One of two crossing blades of hand hedge shears. It also carries the hook that holds a branch for a short cutter on the other blade. Positions in mm from the pivot, x toward the cutting side, y toward the tip.

- Turns on a 10 mm round shoulder; its inner face slides on the other blade under 800 N.
- The cutter's edge, when shut, runs through (16.5, 0), (31.5, -6.5), (40.5, -22).
- The handle starts at (30.5, -75) and runs back, 7.5° outward, centred on the sliding plane. It takes a tang 18 wide, 4 thick and 72 long, with 6 mm rivets at 11 and 35 and a 5 mm stud at 56.
- A rubber stop needs a T-tab at y -66: head 10.6 wide from x 8 to 10, neck 8 wide to x 15.
- Hedge edge at least 200 mm; branches of 25 mm wanted.
- 150 N across the handle, 430 mm along it.
- Wet outdoor use; 60,000 a year.

One flat blank can hold edge, hook, tab and tang, so I stamp it from 4 mm C45 strip, harden it and paint it black. Grinding the inner face leaves 3.9 mm. The blank steps 1.9 mm behind the pivot, because the tang must be centred on the sliding plane.

The hedge edge is about 239 mm long, bevelled at 20° with a 40° facet that removes the blanked edge. The pivot hole is 10.2 mm.

Made straight, the blade would not press its edge on the other's, and twigs would fold between them. So after grinding I set it in a press, with an even bow that brings its free tip 0.8 mm toward the other blade, and I ask the other blade's designer for the same. That gives a few newtons where the edges cross. Shut, the two blades press each other straight, and the program draws this one so.

The hook's inner edge lies behind the cutter's shut position, so the cutter passes it and finishes the cut. The seat's root has a 7.2 mm radius, as the hook bends there. The mouth passes 22 mm, not the 25 wanted: 3 mm more would come off the hook's 6 mm tip or the tang's shoulder.

At the tang's root the load gives 150 x 430 / 216 mm³ = 300 MPa before the corner's own rise, so that corner gets a 3.6 mm radius.

The part in FreeCAD (millimetres):

```python
"""Rear blade, drawn from the handle's start: x away from the cutting side, y back along the handle, z = 0 on the sliding plane."""

from math import cos, degrees, radians, sin, sqrt, tan

import FreeCAD as App
import Part
from FreeCAD import Vector

HANDLE_ROOT = (30.5, -75)  # the middle of the handle's front end, from the pivot
HANDLE_ANGLE = 7.5
STRIP, GRIND = 4, 0.1  # the strip, and what is ground off its inner face
EDGE = [(17.5, 18), (13, 146), (2.5, 257)]
SPINE = [(-1.5, 257), (-11.5, 146), (-16.5, 18)]
THROAT = [(-16.5, -32), (-7.5, -44), (15, -58.5)]
WAIST = (17.5, -33.5)
HOOK_BACK = [(17.5, 7.5), (35.5, -3.5), (44.5, -23)]
HOOK_EDGE = [(38.5, -23), (30, -11), (17.5, -7)]  # with the seat for a 22 mm branch, behind the front blade
BEVELS = ((20, 0.15), (40, -0.4))  # angle, and height at the blank's edge: the narrow second one runs out through the inner face
CORNER_R = 1.8
TANG_W, TANG_L, TANG_ROOT = 18, 72, 3  # its rounded root lies ahead of the handle
JOG_AT, JOG_ANGLE, JOG_R = -27, 16, 7.5  # the offset that brings both handles into one plane
TAB_X, TAB_W, BARB_W, BARB_L, BARB_R = 8, 8, 10.6, 2, 1.5  # the bumper's tab has a broad round-cornered head, square behind
RIVET_HOLE = 6.2
RIVETS = (11, 35)
STUD_D = 5
STUD_AT = 56
PIVOT_PLAY = 0.2
SHOULDER_D = 10
BUMPER_Y = -66
BUMPER_D = 15
BUMPER_SEAT = 15
JOG = STRIP / 2 - GRIND
JOG_ARC = JOG_R + STRIP / 2
JOG_FLAT = (JOG - 2 * JOG_ARC * (1 - cos(radians(JOG_ANGLE)))) / sin(radians(JOG_ANGLE))
Z = Vector(0, 0, 1)
HANDLE = App.Placement(Vector(*HANDLE_ROOT, 0), App.Rotation(Z, 180 + HANDLE_ANGLE))  # the handle's frame, from the pivot
PIVOT = HANDLE.inverse()  # the pivot's frame, from the handle


def on_handle(x, y):
    """A point of the handle's frame, from the pivot."""
    return HANDLE.multVec(Vector(x, y, 0))


def tangent_arc(start, tangent, end):
    """The arc that leaves start along the unit tangent and runs to end, and its direction there."""
    chord = end - start
    along = Vector(chord).normalize()
    lean = tangent.dot(along)
    middle = start + (tangent + along) * (chord.Length / (2 * (1 + lean)))
    return Part.Arc(start, middle, end).toShape(), along * (2 * lean) - tangent


def tab_outline():
    side = [(BUMPER_SEAT, TAB_W / 2), (TAB_X + BARB_L, TAB_W / 2), (TAB_X + BARB_L, BARB_W / 2), (TAB_X, BARB_W / 2)]
    return [Vector(x, BUMPER_Y + y, 0) for x, y in side] + [Vector(x, BUMPER_Y - y, 0) for x, y in side[::-1]]


def blade_blank():
    """The blank with its hook, from the pivot."""
    edge, spine, throat, hook_back, hook_edge = (
        [Vector(x, y, 0) for x, y in points] for points in (EDGE, SPINE, THROAT, HOOK_BACK, HOOK_EDGE)
    )
    tab, heel = tab_outline(), Vector(BUMPER_SEAT, BUMPER_Y - BUMPER_D / 2, 0)
    tang = [on_handle(TANG_W / 2, -TANG_ROOT), on_handle(TANG_W / 2, TANG_L), on_handle(-TANG_W / 2, TANG_L), on_handle(-TANG_W / 2, 0)]
    waist = Vector(*WAIST, 0)
    tang_arc, tangent = tangent_arc(tang[3], (tang[3] - tang[2]).normalize(), waist)

    # the rounded corner between the waist and the hook's edge
    corner, radius = hook_edge[2], 4 * CORNER_R
    neck = tangent_arc(waist, tangent, corner)[0].Curve
    hook = Part.Circle(corner, hook_edge[1], hook_edge[0])
    neck_r, hook_r = neck.Radius - radius, hook.Radius - radius
    across = hook.Center - neck.Center
    distance = across.Length
    across.normalize()
    along = (neck_r**2 - hook_r**2 + distance**2) / (2 * distance)
    centre = neck.Center + across * along + across.cross(Z) * sqrt(neck_r**2 - along**2)
    neck_end = neck.Center + (centre - neck.Center) * (neck.Radius / neck_r)
    hook_start = hook.Center + (centre - hook.Center) * (hook.Radius / hook_r)
    corner_middle = centre + (corner - centre).normalize() * radius

    path = [
        Part.Arc(*edge).toShape(),
        Part.makeLine(edge[2], spine[0]),
        Part.Arc(*spine).toShape(),
        Part.makeLine(spine[2], throat[0]),
        Part.Arc(*throat).toShape(),
        *Part.makePolygon([throat[2], *tab, heel, *tang]).Edges,
        tang_arc,
        tangent_arc(waist, tangent, neck_end)[0],
        Part.Arc(neck_end, corner_middle, hook_start).toShape(),
        Part.Arc(hook_start, hook_edge[1], hook_edge[0]).toShape(),
        Part.makeLine(hook_edge[0], hook_back[2]),
        Part.Arc(*hook_back[::-1]).toShape(),
        Part.makeLine(hook_back[0], edge[0]),
    ]
    solid = Part.Face(Part.Wire(path)).extrude(Vector(0, 0, 20))
    solid.translate(Vector(0, 0, -10))
    for corners, radius in (
        ([throat[0]], 4 * CORNER_R),
        (tang[:3], 2 * CORNER_R),
        ([edge[2], spine[0]], CORNER_R),
        ([throat[2], tab[0], *tab[3:5], tab[-1]], BARB_R),
        ([*hook_back[::2], hook_edge[0]], CORNER_R),
    ):
        # the upright edges have their middles at z = 0
        uprights = [e for e in solid.Edges if any(e.CenterOfMass.distanceToPoint(c) < 0.001 for c in corners)]
        solid = solid.makeFillet(radius, uprights)
    return solid


blank = blade_blank()
blank.Placement = PIVOT * blank.Placement

# the strip's middle, seen from its side;
# it is straight, as when shut: the free blade is set with an even bow, its tip 0.8 mm toward -z
bend = Vector(0, JOG_ARC * sin(radians(JOG_ANGLE)), -JOG_ARC * (1 - cos(radians(JOG_ANGLE))))
jog_start = Vector(-100, JOG_AT, JOG)
first_bend, slant = tangent_arc(jog_start, Vector(0, 1, 0), jog_start + bend)
flat_end = jog_start + bend + slant * JOG_FLAT
second_bend = tangent_arc(flat_end, slant, flat_end + bend)[0]
profile = Part.Wire(
    [
        Part.makeLine(Vector(-100, -400, JOG), jog_start),
        first_bend,
        Part.makeLine(jog_start + bend, flat_end),
        second_bend,
        Part.makeLine(flat_end + bend, Vector(-100, 2 * TANG_L, 0)),
    ]
)
middle = profile.extrude(Vector(200, 0, 0)).common(blank)

layers = []
for face in middle.Faces:
    for thickness in (STRIP / 2, -STRIP / 2):
        if isinstance(face.Surface, Part.Plane):
            layers.append(face.extrude(face.normalAt(0, 0) * thickness))
        else:
            layers.append(face.makeOffsetShape(thickness, 1e-5, fill=True))
part = layers[0].multiFuse(layers[1:]).removeSplitter()

# the ground inner face
part = part.cut(Part.makeBox(200, 400, 1, Vector(-100, JOG_AT - 400, -1)))

# the bevels follow the cutting edge and run on past the tip
arc = Part.Arc(*[PIVOT.multVec(Vector(x, y, 0)) for x, y in EDGE]).toShape()
start, centre, radius = PIVOT.multVec(Vector(*EDGE[0], 0)), arc.Curve.Center, arc.Curve.Radius
inward = (centre - start).normalize()
for angle, height in BEVELS:
    slope = tan(radians(angle))
    corners = [(-1, height - slope), ((STRIP - height) / slope, STRIP), (-1, STRIP), (-1, height - slope)]
    section = Part.Face(Part.makePolygon([start + inward * x + Z * z for x, z in corners]))
    part = part.cut(section.revolve(centre, Z, degrees((arc.Length + 5) / radius)))

rivet_holes = [Part.makeCylinder(RIVET_HOLE / 2, 20, Vector(0, y, -10)) for y in RIVETS]
stud_hole = Part.makeCylinder(STUD_D / 2, 20, Vector(0, STUD_AT, -10))
pivot_hole = Part.makeCylinder((SHOULDER_D + PIVOT_PLAY) / 2, 20, PIVOT.Base - Z * 10)

result = part.cut([*rivet_holes, stud_hole, pivot_hole])
Part.show(result)
```
